Lower case half of a micro linear actuator; 5,000 a year. It guides the drive nut, fits round the motor and closes against splash. Datum: x from the case's rear, y from the middle, z from the underside.

- Gearbox plate: front face at x = 14.6. Two 1.6 mm tapping screws at y = ±5.4, z = 2 reach x = 19.7. A pilot enters the tunnel to x = 16.6 in two halves, 8 mm apart to let the nut pass, and 1 mm tabs lie in the sides to x = 18.1, from z = 4.9 to 10.1.
- Rod axis: z = 9.5. The nut's guide is 7.4 mm round, with a lug 2.8 mm wide reaching 5.6 mm below the axis. The nut moves between x = 14.6 and 53.2.
- Guide bush: 7.4 x 7.5 mm flange from x = 53.2, with a tab 2.8 mm wide reaching 7.9 mm below the axis; 7.15 mm barrel from x = 54 to 55.7, then a 5.5 x 1 O-ring.
- Motor: 12 mm round, axis z = 21, to x = 41.5.
- Circuit board: underside at z = 27.4, 12.2 mm wide, notched at x = 44.
- Sensor strip below the nut: from x = 14.8 to 53.1, 6.2 mm wide, top at z = 2, stuck on a 1.2 mm flush cover. Four 1.4 mm countersunk tapping screws, 4 mm long, hold the cover, at x = 27.4, y = ±4.6; x = 45.5, y = 4.6; and x = 51.1, y = -4.6. The strip's three leads rise to the board at x = 49, y = 5.3; their plug, 3.95 x 1.2 mm with its key, has to pass too.
- Upper case: seam at z = 14.5. It is a motor housing and, from x = 52.6, a front cap, which a 1.5 mm cross pin at x = 55.1, z = 17.1 ties to this part.
- Jam: 190 N on the bush, 0.09 N m on the lug. Case width at most 15 mm.

One piece has to align nut and bush and fit round the motor, and its inside is too intricate to mill at this volume. I mould it in PA6-GF30, which is stiff in thin walls.

The tunnel is 10.4 x 7.7 mm at the front and widens rearward by 0.6 degrees a side, so its core can draw out. Because that leaves the nut loose sideways, cheeks narrow the outer end to 7.6 mm. A 3 mm slot in the floor takes the lug with 0.1 mm a side. Beside the slot the floor is still 1.04 mm thick at its thinnest, at the rear. In a jam the lug presses there with 0.09 N m / 4.8 mm = 19 N.

The motor lies in a 12.2 mm trough, which leaves over 1.1 mm above the tunnel. Two posts at x = 44 carry the board, with pegs for its notches. Tongues rise from the seam to key the upper case. The front bore holds bush and O-ring behind a 0.6 mm wall. The underside has a rebate for the cover and a bay for the strip.

The model, in FreeCAD:

```python
"""Rod housing."""

import math
import FreeCAD as App
import Part
from FreeCAD import Vector

CASE_L = 57.5
CASE_W = 15
HALF = CASE_W / 2
WALL = 1
DRAFT = 0.6
SLOPE = math.tan(math.radians(DRAFT))
PLAY = 0.1  # between case pieces that slide together
SEAM_PLAY = 0.04  # at the steps, keys and tongues of the seams, which no screw draws shut
LIP_T = 0.8
BEVEL, SMALL_BEVEL = 0.9, 0.5
LEAD_IN = 0.3
AXIS_Z = 9.5  # rod and lead screw
MOTOR_Z = 21
SEAM_Z = 14.5
PLATE_X = 14.6
MOTOR_X = 13.3
TAB_X, TAB_Z, TAB_H = 18.1, 7.5, 5.2  # tabs of the plate, in the rod housing's sides
FOOT_SEAT_X = 3.7
BIG_PILOT = 1.25
SMALL_PILOT = 1.1
CORNER_Y = 5.4
FOOT_SCREW_Z = 2
FOOT_SCREW_L = 16
SUNK_SCREW_L = 4
SUNK_SCREWS = [(27.4, -4.6), (27.4, 4.6), (51.1, -4.6), (45.5, 4.6)]
LABEL_X, LABEL_Z, LABEL_L, LABEL_H, LABEL_R = 37.15, 6.85, 30.4, 9.6, 1
LABEL_DEPTH = 0.5
LABEL_RIM = 0.7
TONGUE_X, TONGUE_W, TONGUE_TOP, TONGUE_IN, SLOT_TOP = 22.15, 2, 21.9, 6.05, 22.3
TUNNEL_W, TUNNEL_H, TUNNEL_R = 10.4, 7.7, 1  # at its front end
CHEEK_X, CHEEK_RAMP, CHEEK_GAP = 45.5, 3, 7.6  # guide the nut at the outer end of its stroke, and wall in the sensor wires
DECK_W, DECK_Z = 12.6, 15.4  # spigot of the motor housing
GUIDE_SLOT_W = 3
POST_X, POST_Y, POST_L, POST_W, PEG_L, PEG_W = 44, 5.4, 2.4, 1.6, 1.2, 0.8  # carry the board
PIN_X = 55.1
PIN_Z = 17.1
PIN_D = 1.5
LUG_L, LUG_W, LUG_Y, LUG_TOP = 2.7, 2, 5, 18.8  # the front cap's walls are thickened up to these lugs
LID_X, LID_STEP_X, LID_END_X, LID_NECK_W, LID_W, LID_T, LID_R = 13.4, 25.2, 55.6, 6.9, 12.4, 1.2, 1.2
CORING_X, CORING_Y, CORING_D = 54.1, 4.7, 2
BAY_W, BAY_TOP, SUNK_BOSS_W = 11, 4.2, 2.9  # room of the potentiometer
CAP_X = 52.6
MOTOR_D = 12
MOTOR_L = 28.2
END_PLAY = 0.1
STROKE = 30
OVERRUN = 0.5  # from each end of the stroke to its hard stop
ROD_THREAD_L = 3.4
NUT_THREAD_L = 4.2
NUT_L = NUT_THREAD_L + ROD_THREAD_L
STOP_X = PLATE_X + NUT_L + STROKE + 2 * OVERRUN  # the guide bush's flange
BUSH_D = 7.1
BUSH_L = 2.5
FLANGE_T = 0.8
SEAL_ROOM = 1.2
ROD_HOLE_D = 5.8
POT_W = 6.2
WIRE_X, WIRE_PITCH, WIRE_Y, WIRE_SLOT_L, WIRE_SLOT_W = 49, 1.27, 5.3, 4.2, 1.3  # the slot passes the sensor's plug
BOARD_Z = 27.4
BOARD_T = 0.8
BOARD_W = 12.2
SIDES = (-1, 1)
FOOT_SCREWS = [(s * CORNER_Y, FOOT_SCREW_Z) for s in SIDES]
X, Y, Z = Vector(1, 0, 0), Vector(0, 1, 0), Vector(0, 0, 1)


def across(x):
    """The plane across the case at x; outlines on it are in (y, z)."""
    return App.Placement(Vector(x, 0, 0), App.Rotation(Y, Z, X, "ZXY"))


def level(z):
    return App.Placement(Vector(0, 0, z), App.Rotation())


def flank(side, y):
    """The plane along the case at y on that side, facing out; outlines on the near one are in (x, z)."""
    return App.Placement(Vector(0, side * y, 0), App.Rotation(X * -side, Z, Y * side, "ZXY"))


def patch(plane, u0, u1, v0, v1, radius=0):
    """A rectangular wire, with rounded corners if there is a radius."""
    if radius:
        centres = [(u1 - radius, v0 + radius, 270), (u1 - radius, v1 - radius, 0),
                   (u0 + radius, v1 - radius, 90), (u0 + radius, v0 + radius, 180)]
        arcs = [Part.makeCircle(radius, Vector(u, v, 0), Z, start, start + 90) for u, v, start in centres]
        edges = []
        for i, arc in enumerate(arcs):
            edges += [Part.makeLine(arcs[i - 1].Vertexes[-1].Point, arc.Vertexes[0].Point), arc]
        wire = Part.Wire(edges)
    else:
        wire = Part.makePolygon([Vector(u, v, 0) for u, v in [(u0, v0), (u1, v0), (u1, v1), (u0, v1), (u0, v0)]])
    wire.Placement = plane
    return wire


def block(plane, u0, u1, v0, v1, amount, radius=0, slope=0):
    """A block that rises from the plane; its sides lean inward by the slope."""
    u0, u1 = sorted((u0, u1))
    v0, v1 = sorted((v0, v1))
    base = patch(plane, u0, u1, v0, v1, radius)
    if not slope:
        return Part.Face(base).extrude(plane.Rotation.multVec(Vector(0, 0, amount)))
    inset = slope * abs(amount)
    far = plane.multiply(level(amount))
    top = patch(far, u0 + inset, u1 - inset, v0 + inset, v1 - inset, radius - inset if radius else 0)
    return Part.makeLoft([base, top], True, True)


def rod_tunnel():
    """The way of the drive nut and the seat of guide bush and O-ring."""
    end = STOP_X + FLANGE_T
    # Drafted toward its open rear end
    tunnel = block(across(end), -TUNNEL_W / 2, TUNNEL_W / 2, AXIS_Z - TUNNEL_H / 2, AXIS_Z + TUNNEL_H / 2, PLATE_X - end, TUNNEL_R, -SLOPE)
    for side in SIDES:
        cheek = [(CHEEK_X - CHEEK_RAMP, HALF), (CHEEK_X, CHEEK_GAP / 2 + (end - CHEEK_X) * SLOPE), (end, CHEEK_GAP / 2), (end, HALF)]
        wire = Part.makePolygon([Vector(x, side * y, 0) for x, y in cheek + cheek[:1]])
        tunnel = tunnel.cut(Part.Face(wire).extrude(Vector(0, 0, SEAM_Z)))
    seat = Vector(end, 0, AXIS_Z)
    tunnel = tunnel.fuse(Part.makeCylinder(BUSH_D / 2, BUSH_L + SEAL_ROOM - FLANGE_T, seat, X))
    tunnel = tunnel.fuse(Part.makeCone((BUSH_D + LEAD_IN) / 2, BUSH_D / 2, LEAD_IN / 2, seat, X))
    return tunnel.removeSplitter()


lean = (TONGUE_TOP - SEAM_Z) * SLOPE
housing = Part.makeBox(CASE_L - PLATE_X, CASE_W, SEAM_Z, Vector(PLATE_X, -HALF, 0))
housing = housing.makeChamfer(BEVEL, [e for e in housing.Edges if e.CenterOfMass.x > PLATE_X + PLAY and e.CenterOfMass.z < SEAM_Z - PLAY])
# Deck with the motor's cradle, board posts and the lugs of the cross pin
housing = housing.fuse(block(level(SEAM_Z), PLATE_X, CAP_X - WALL - 2 * PLAY, -DECK_W / 2, DECK_W / 2, DECK_Z - SEAM_Z)).removeSplitter()
housing = housing.cut(Part.makeCylinder(MOTOR_D / 2 + PLAY, MOTOR_X + MOTOR_L + LEAD_IN - PLATE_X, Vector(PLATE_X, 0, MOTOR_Z), X))
for side in SIDES:
    y = side * POST_Y
    added = [
        block(level(DECK_Z), POST_X - POST_L / 2, POST_X + POST_L / 2, y - POST_W / 2, y + POST_W / 2, BOARD_Z - DECK_Z, slope=SLOPE),
        block(level(BOARD_Z), POST_X - PEG_L / 2, POST_X + PEG_L / 2, side * (BOARD_W / 2 - PLAY - PEG_W), side * (BOARD_W / 2 - PLAY), BOARD_T - END_PLAY, LEAD_IN),
        block(level(SEAM_Z), PIN_X - LUG_L / 2 - LEAD_IN, PIN_X + LUG_L / 2 - END_PLAY, side * (LUG_Y - LUG_W), side * LUG_Y, LUG_TOP - SEAM_Z, slope=SLOPE),
        # Tongue that keys the motor housing, with a tip that shuts the top of its slot
        block(level(SEAM_Z), TONGUE_X - TONGUE_W / 2, TONGUE_X + TONGUE_W / 2, side * TONGUE_IN, side * (HALF - LEAD_IN), TONGUE_TOP - SEAM_Z, slope=SLOPE),
        block(level(TONGUE_TOP), TONGUE_X - TONGUE_W / 2 + lean, TONGUE_X + TONGUE_W / 2 - lean, side * (TONGUE_IN + lean), side * (TONGUE_IN + lean + LIP_T), SLOT_TOP - SEAM_PLAY - TONGUE_TOP),
    ]
    for piece in added:
        housing = housing.fuse(piece)
    housing = housing.removeSplitter()
    # Label recess, pocket of the plate's tab
    u, half_l, half_h = -side * LABEL_X, LABEL_L / 2 + END_PLAY, LABEL_H / 2 + END_PLAY
    housing = housing.cut(block(flank(side, HALF - LABEL_DEPTH), u - half_l, u + half_l, LABEL_Z - half_h, LABEL_Z + half_h, LABEL_DEPTH, LABEL_R, -LABEL_RIM / LABEL_DEPTH))
    housing = housing.cut(block(across(PLATE_X), side * (HALF - WALL - PLAY), side * CASE_W, TAB_Z - TAB_H / 2 - PLAY, TAB_Z + TAB_H / 2 + PLAY, TAB_X + PLAY - PLATE_X))
housing = housing.cut(rod_tunnel())
housing = housing.cut(Part.makeCylinder(ROD_HOLE_D / 2, CASE_L - STOP_X, Vector(STOP_X, 0, AXIS_Z), X))

# Underside: rebate of the sensor cover, the potentiometer's bay, the slot that guides the nut's lug
neck, wide = LID_NECK_W / 2 + PLAY, LID_W / 2 + PLAY
rebate = block(level(0), LID_STEP_X - PLAY, LID_END_X + PLAY, -wide, wide, LID_T, LID_R + PLAY)
rebate = rebate.fuse(block(level(0), LID_X - PLAY, LID_STEP_X + LID_R, -neck, neck, LID_T)).removeSplitter()
housing = housing.cut(rebate)
bay = block(level(LID_T), LID_X, STOP_X, -POT_W / 2 - PLAY, POT_W / 2 + PLAY, BAY_TOP - LID_T)
bay = bay.fuse(block(level(LID_T), SUNK_SCREWS[0][0], WIRE_X + 2 * WIRE_PITCH, -BAY_W / 2, BAY_W / 2, BAY_TOP - LID_T)).removeSplitter()
for x, y in SUNK_SCREWS:
    inner = POT_W / 2 + PLAY
    bay = bay.cut(block(level(LID_T), x - SUNK_BOSS_W / 2, x + SUNK_BOSS_W / 2, math.copysign(inner, y), math.copysign(inner + LID_W, y), BAY_TOP - LID_T))
housing = housing.cut(bay.removeSplitter())
housing = housing.cut(block(level(LID_T), LID_X, STOP_X + FLANGE_T, -GUIDE_SLOT_W / 2, GUIDE_SLOT_W / 2, AXIS_Z - TUNNEL_H / 2 + LEAD_IN - LID_T))
for side in SIDES:  # the front corners are cored
    depth = BAY_TOP + SMALL_BEVEL - LID_T
    housing = housing.cut(Part.makeCone(CORING_D / 2, CORING_D / 2 - depth * SLOPE, depth, Vector(CORING_X, side * CORING_Y, LID_T)))

# The sensor's plug and wires rise through the far cheek
for z in (LID_T, DECK_Z):
    housing = housing.cut(block(level(AXIS_Z), WIRE_X - WIRE_SLOT_L / 2, WIRE_X + WIRE_SLOT_L / 2, WIRE_Y - WIRE_SLOT_W / 2, WIRE_Y + WIRE_SLOT_W / 2, z - AXIS_Z, LEAD_IN, -SLOPE))
housing = housing.cut(block(level(SEAM_Z), WIRE_X - WIRE_SLOT_L / 2 - PLAY, WIRE_X + WIRE_SLOT_L / 2 + PLAY, WIRE_Y, HALF, DECK_Z - SEAM_Z))
for x, y in SUNK_SCREWS:
    housing = housing.cut(Part.makeCylinder(SMALL_PILOT / 2, SUNK_SCREW_L + SMALL_BEVEL - LID_T, Vector(x, y, LID_T)))
for y, z in FOOT_SCREWS:
    housing = housing.cut(Part.makeCylinder(BIG_PILOT / 2, FOOT_SEAT_X + FOOT_SCREW_L + 0.6 - PLATE_X, Vector(PLATE_X, y, z), X))
housing = housing.cut(Part.makeCylinder(PIN_D / 2, CASE_W, Vector(PIN_X, -HALF, PIN_Z), Y))

result = housing.removeSplitter()
Part.show(result)
```
